This is the rear half of the insulating housing of a 690 V three-pole air circuit breaker (12 kV impulse, 5 bar of arc pressure for an instant). It meets the front half at a flat split, 360 mm wide and 277 high; 70 mm of depth is free behind that, and 85 above height 210. From the centre line and the underside, poles stand at 0 and ±115 mm. Copper bars of 60 x 15 leave rearward at heights 51 and 161; their heads end 31 and 55 mm behind the split, each held by two M6 screws 36 apart, 18 below the bar's middle. A current sensor, 93 x 67 x 26, surrounds each lower bar. Eight M6 bolts in 6.8 mm tubes cross the split at ±57.5 (heights 52, 190) and ±170 (38, 178). Hinge pins of 8 mm lie on the split at height 38. Chamber lids, 100 wide, seat at height 268, each held here by one M6 screw, 54 behind the split, in a threaded insert of 10 x 14. Under each lid a live arc runner, 48 wide, rises to height 246 and reaches 49.3 behind the split. Each sensor's leads go forward at height 16, +38 mm from its pole, and four 2.9 mm tapping screws hold a panel over it. A steel cheek lies on each side, with a window round the lifting ledge, held here by three 4.8 mm tapping screws: 11 behind the split at heights 18 and 190, and 54 behind it at 222. 4,000 a year.

Walls between phases must insulate, resist arcs and take pressure, so the half is one compression moulding in SMC, 63 mm deep from the split and 74 over the ribs at its top. Cells 102 mm wide leave partitions of 13 mm.

The rear wall behind the upper heads is 8 mm thick. As a clamped strip over a cell it sees 0.5 x 102² / (2 x 8²) = 41 MPa at 5 bar. Behind the lower heads the wall steps forward to make a pocket for each sensor. Only 8 mm part each live runner's top from the lid's insert, too little in air for 12 kV, so the wall juts forward over the runner as a roof: 6 mm of solid SMC lie between them, and the way round its front is over 20 mm.

A plain butt joint would give arcs and creepage a straight path. Tongues 4 mm high therefore stand on the split, in partitions, outer walls and floor, with a 9.8 mm collar round every bolt. They also locate the front half.

The terminal screws are countersunk from behind. Half bearings for the hinge pins lie in the split, so the contacts are laid in before closing. Walls have 0.5° of draft and the main floors 1 to 2 mm radii. A slide forms the lid seats.

The model, in CadQuery:

```python
"""Rear case. y runs back, with the split at 209; z is up, with the underside at 78."""

from math import atan2, cos, degrees, radians, sin, tan
import cadquery as cq

SIDES = (-1, 1)
DRAFT = 0.5
POLE_PITCH = 115
POLES = (-POLE_PITCH, 0, POLE_PITCH)
CASE_HALF, CASE_LOW, CASE_TOP = 180, 78, 355
SPLIT_Y = 209
CASE_BACK = 272
CELL_HALF = 51
CELL_ROOT = 0.8
LID_Z = 346
UPPER_Z, LOWER_Z = 239, 129
STUB_W = 60
BAR_T = 15
OUTER_LAP = 170
BOLT_HOLE = 7
BOLT_COLLAR = 9.8
CASE_BOLTS = [(s * x, z) for x, heights in ((POLE_PITCH / 2, (130, 268)), (OUTER_LAP, (116, 256))) for s in SIDES for z in heights]
TERMINAL_SCREW_X, TERMINAL_SCREW_DROP = 18, 18
CHEEK_SCREWS = [(198, 96), (220, 96), (198, 245), (220, 268), (263, 300)]
LID_SCREWS, LID_INSERT, LID_PILOT = (133, 263), (6, 10, 14), 9.3  # the insert's thread, outside and length
PANEL_SCREWS = [(s * 40, z) for s in SIDES for z in (83.5, 160)]
HINGE = (SPLIT_Y, 116)
HINGE_BEARING = 8.3
PAD_FACE = 247
CHUTE_TOP = 327
ROOF_Y = 254
ROOF_HALF = 44
ARC_TOP = CHUTE_TOP - 3
RUNNER_WALL = 259
TONGUE, BOLT_SEAT = 4, CASE_BACK - 4
UPPER_HEAD, LOWER_HEAD = (PAD_FACE + 3, CASE_BACK - 8, UPPER_Z - 26, 260), (223, 240, 87.5, LOWER_Z + BAR_T / 2)  # front, back, low, top
SENSOR_Y = 246
LEAD_EXIT = (38, 94)
CLUSTERS = [(x, z) for x in POLES for z in (UPPER_Z, LOWER_Z)]


def polar(centre, radius, angle):
    return centre[0] + radius * cos(radians(angle)), centre[1] + radius * sin(radians(angle))


def heading(a, b):
    return degrees(atan2(b[1] - a[1], b[0] - a[0]))


def outline(corners, y, inset=0):
    """An (x, z) polygon at y, its sides moved in by the inset; a third number rounds that corner."""
    runs = []
    for before, corner, after in zip(corners[-1:] + corners[:-1], corners, corners[1:] + corners[:1]):
        point, radius = corner[:2], corner[2] if len(corner) > 2 else 0
        arriving, leaving = heading(before, point), heading(point, after)
        turn = (leaving - arriving + 180) % 360 - 180
        side = 1 if turn > 0 else -1
        inward = arriving + turn / 2 + 90
        stretch = 1 / cos(radians(turn / 2))
        point = polar(point, inset * stretch, inward)
        if radius:
            radius -= side * inset
        back = radius * tan(radians(abs(turn) / 2))
        middle = polar(point, side * radius * (stretch - 1), inward)
        runs.append((polar(point, -back, arriving), middle, polar(point, back, leaving), radius))
    path = cq.Workplane("XZ", origin=(0, y, 0)).moveTo(*runs[0][2])
    for start, middle, end, radius in runs[1:] + runs[:1]:
        path = path.lineTo(*start)
        if radius:
            path = path.threePointArc(middle, end)
    return path.close().val()


def rect(u0, u1, v0, v1, radius=0):
    return [(u0, v0, radius), (u1, v0, radius), (u1, v1, radius), (u0, v1, radius)]


def pads(width, height, *centres, radius=0):
    return [rect(u - width / 2, u + width / 2, v - height / 2, v + height / 2, radius) for u, v in centres]


def mirrored(*half):
    """The corners of a symmetric outline from those of its right half, bottom to top."""
    return [*half, *[(-u, *rest) for u, *rest in half[::-1]]]


def along_y(outlines, start, end, draft=DRAFT):
    """Prisms of (x, z) outlines; with draft they narrow toward the end, with a negative one they widen."""
    inset = abs(end - start) * tan(radians(draft))
    return cq.Workplane().newObject(
        [cq.Solid.makeLoft([outline(corners, start), outline(corners, end, inset)], True) for corners in outlines])


def discs(diameter, centres, start, end, draft=DRAFT):
    """Round prisms along y, drafted in the same way."""
    depth = abs(end - start)
    way = cq.Vector(0, 1 if end > start else -1, 0)
    radius = diameter / 2
    return cq.Workplane().newObject(
        [cq.Solid.makeCone(radius, radius - depth * tan(radians(draft)), depth, cq.Vector(x, start, z), way) for x, z in centres])


def inside_fillets(moulding, y, radius, crests):
    """Rounds the inside corners that lie at y; the crests are the heights of the outside ones."""
    def inside(edge):
        c = edge.Center()
        return abs(c.y - y) < 0.01 and abs(c.x) < CASE_HALF and all(abs(c.z - z) > 1 for z in crests)

    return moulding.edges().filter(inside).fillet(radius)


PARTITIONS = (-POLE_PITCH / 2, POLE_PITCH / 2)
CRESTS = (-159, *PARTITIONS, 159)  # ribbed heads behind the walls of the cells

wall, housing = UPPER_HEAD[1], LOWER_HEAD[1]

# A half of the case from the split to its end, with the three cells, the ducts for the sensors' leads and the lifting ledges
case = along_y([mirrored((CASE_HALF, CASE_LOW, 3), (CASE_HALF, 274), (CASE_HALF - 2.5, 277), (CASE_HALF - 2.5, 295), (CASE_HALF, 298),
                         (CASE_HALF, CASE_TOP, 3))], SPLIT_Y, CASE_BACK)
ledge = 240
case = case.union(along_y(pads(16, 42, (-182, 187), (182, 187), radius=2), SPLIT_Y, ledge))
case = case.cut(along_y(pads(11, 32, (-180, 187), (180, 187), radius=2), SPLIT_Y, ledge - 5))
cell = [(30, 86), (30, 101, 3), (CELL_HALF, 101), *mirrored((CELL_HALF, 109), (37, 109, 1), (37, 123, 1), (CELL_HALF, 123), (CELL_HALF, 250),
        (43, 250, 1), (43, 262, 1), (CELL_HALF, 262), (CELL_HALF, 360)), (-CELL_HALF, 86, 2)]
case = case.cut(along_y([[(x + u, *rest) for u, *rest in cell] for x in POLES], SPLIT_Y, wall))
case = case.cut(along_y([rect(x + 33, x + CELL_HALF, 86, 98, 1.5) for x in POLES], SPLIT_Y, wall))
case = case.cut(along_y(pads(8, 15, (-CASE_HALF - 1, 314), (CASE_HALF + 1, 314)), CASE_BACK, CASE_BACK - 24))  # notches in the sides
for x in POLES:
    # half bearings for the hinge pins
    case = case.cut(cq.Workplane("YZ", origin=(x - 45.2, 0, 0)).moveTo(*HINGE).circle(HINGE_BEARING / 2).extrude(90.4))

# Blind holes that end in the drill's point
drill = (
    cq.Workplane("XY")
    .polyline([(0, 0), (0, 3.9 / 2), (-11, 3.9 / 2), (-11 - 0.3 * 3.9, 0)])
    .close()
    .revolve(360, (0, 0, 0), (1, 0, 0))
)
for y, z in CHEEK_SCREWS:
    if y > SPLIT_Y:
        hole = drill.translate((CASE_HALF, y, z))
        case = case.cut(hole).cut(hole.mirror("YZ"))

# Tongues lap the split between the phases, in the outer walls and the floor, and round the bolts, and locate the halves
low, top = CASE_LOW + 2.5, LID_Z - 1
walls = [(x, 4) for x in PARTITIONS] + [(s * OUTER_LAP, 3) for s in SIDES]
tongues = [rect(-OUTER_LAP, OUTER_LAP, low, low + 3)] + [rect(x - wide / 2, x + wide / 2, low, top) for x, wide in walls]
case = case.union(along_y(tongues, SPLIT_Y, SPLIT_Y - TONGUE, 1))
case = case.union(discs(BOLT_COLLAR, CASE_BOLTS, SPLIT_Y, SPLIT_Y - TONGUE, 1))

case = case.union(along_y([rect(x - 52, x + 52, 84, 164) for x in POLES], wall, housing))  # sensor housings
case = case.union(along_y([rect(x - 52, x + 52, 272, LID_Z + 1) for x in POLES], wall, RUNNER_WALL))
for floor, radius, crests in ((wall, 2, (CASE_TOP,)), (housing, 1, (164,)), (RUNNER_WALL, CELL_ROOT, (272, LID_Z + 1))):
    case = inside_fillets(case, floor, radius, crests)

pocket = along_y([rect(-47, 47, 88, 156, 3)], CASE_BACK, SENSOR_Y).faces("<Y").edges().fillet(2)
for x in POLES:
    case = case.cut(pocket.translate((x, 0, 0)))
case = case.cut(along_y([rect(x - 4, x + 4, low, top, 2) for x, z in CASE_BOLTS[::2] for low, top in ((86, z - 8), (z + 8, 160))],
                        CASE_BACK, SENSOR_Y - 4, 1))
case = case.cut(along_y(pads(6, 11, *[(x, HINGE[1] - 0.5) for x in PARTITIONS], radius=2), SENSOR_Y - 4, SPLIT_Y + 5, 1))
case = case.union(along_y([rect(x - ROOF_HALF, x + ROOF_HALF, ARC_TOP + 1, LID_Z + 1) for x in POLES], RUNNER_WALL, ROOF_Y, 1))  # over the runners
case = case.union(along_y([rect(x - 17, x + 17, CASE_TOP - 8, CASE_TOP - 1) for x in CRESTS], CASE_BACK, CASE_BACK + 6, 1))
case = case.union(along_y([rect(x + u - 2, x + u + 2, 301, CASE_TOP - 1.2) for x in CRESTS for u in (-14.4, -4.8, 4.8, 14.4)],
                          CASE_BACK, CASE_BACK + 11, 1))

# seats of the lids
seat_w, seat_d, seat_h = 2 * 50.7, CASE_BACK + 0.2 - 250, 360 - LID_Z
spread = 2 * seat_h * tan(radians(DRAFT))
for x in POLES:
    seat = (
        cq.Workplane("XY", origin=(x, 250 + seat_d / 2, LID_Z))
        .rect(seat_w, seat_d)
        .workplane(offset=seat_h)
        .rect(seat_w + spread, seat_d + spread)
        .loft(ruled=True)
    )
    case = case.cut(seat)

case = case.cut(along_y(pads(STUB_W + 0.5, BAR_T + 0.5, *CLUSTERS), housing, CASE_BACK, -DRAFT))
for z, inside, outside in ((UPPER_Z, wall, CASE_BACK), (LOWER_Z, housing, SENSOR_Y)):
    # Seats for ISO 10642 heads
    case = (
        case.copyWorkplane(cq.Workplane("ZX", origin=(0, outside, 0)))
        .pushPoints([(z - TERMINAL_SCREW_DROP, x + s * TERMINAL_SCREW_X) for x in POLES for s in SIDES])
        .cskHole(1.1 * 6, 2.24 * 6, 90, outside - inside)
    )
case = case.cut(discs(6, [(x + LEAD_EXIT[0], LEAD_EXIT[1]) for x in POLES], housing, SENSOR_Y, -DRAFT))
case = case.cut(discs(BOLT_HOLE, CASE_BOLTS, SPLIT_Y - TONGUE, CASE_BACK, -DRAFT))
case = case.cut(discs(12.6, CASE_BOLTS, BOLT_SEAT, CASE_BACK, -1))
case = case.cut(
    cq.Workplane("XZ", origin=(0, CASE_BACK, 0))
    .pushPoints([(x + u, v) for x in POLES for u, v in PANEL_SCREWS])
    .circle(2.3 / 2)
    .extrude(10)
)
case = case.cut(
    cq.Workplane("XY", origin=(0, 0, LID_Z))
    .pushPoints([(x, LID_SCREWS[1]) for x in POLES])
    .circle(LID_PILOT / 2)
    .extrude(-LID_INSERT[2] - 1)
)

result = case
```
